This is the fixed column of a height-adjustable floor support. Datum: its lower end, on the axis.

- Stands on a steel foot, on a flat 24 mm across with an 8 mm drain hole in its middle, and is joined to it.
- Guides an M16 threaded rod that slides inside. The rod reaches 89 mm below the nut's seat at the lowest setting and 30 mm at the highest.
- The upper end is that seat. A nut's crown, 22 mm outside and 16 mm inside with six slots 4.5 mm wide, stands and turns on it.
- Keep the column as short as the rod allows, as it limits the lowest floor height.
- Loads: 16 kN along the axis, or 3.5 kN acting 37 mm off it.
- Indoor void, occasional damp; 400,000 a year.

The column needs a close bore, a flat end and little else, so I look for a drawn tube that can simply be sawn. Drawn steel tube of 22 × 2.9 mm has a 16.2 mm bore, which gives the rod 0.2 mm of clearance without machining. Its outside matches the nut's crown and fits the foot's flat.

The length is 89.5 mm, which leaves 0.5 mm below the rod at its lowest setting.

In S355 the section of 174 mm² carries 16 kN at 92 MPa. The off-centre load bends it with 3500 × 37 = 130 N m, or about 175 MPa. The slotted crown touches about 95 mm² of the end, so the pressure there is 170 MPa.

Both ends are cut square and deburred, as one is a weld seat and the other a bearing face. The tube is open right through, so it drains after zinc plating, which follows welding.

The part in FreeCAD (millimetres):

```python
"""Tube. Column; the rod slides in its bore and the nut stands on its end."""

import FreeCAD as App
import Part
from FreeCAD import Vector

TUBE_D, TUBE_L = 22, 89.5
TUBE_WALL = 2.9                         # drawn tube, EN 10305-2: its 16.2 bore guides the rod

tube = Part.makeCylinder(TUBE_D / 2, TUBE_L).cut(
    Part.makeCylinder(TUBE_D / 2 - TUBE_WALL, TUBE_L)
)

result = tube
Part.show(result)
```
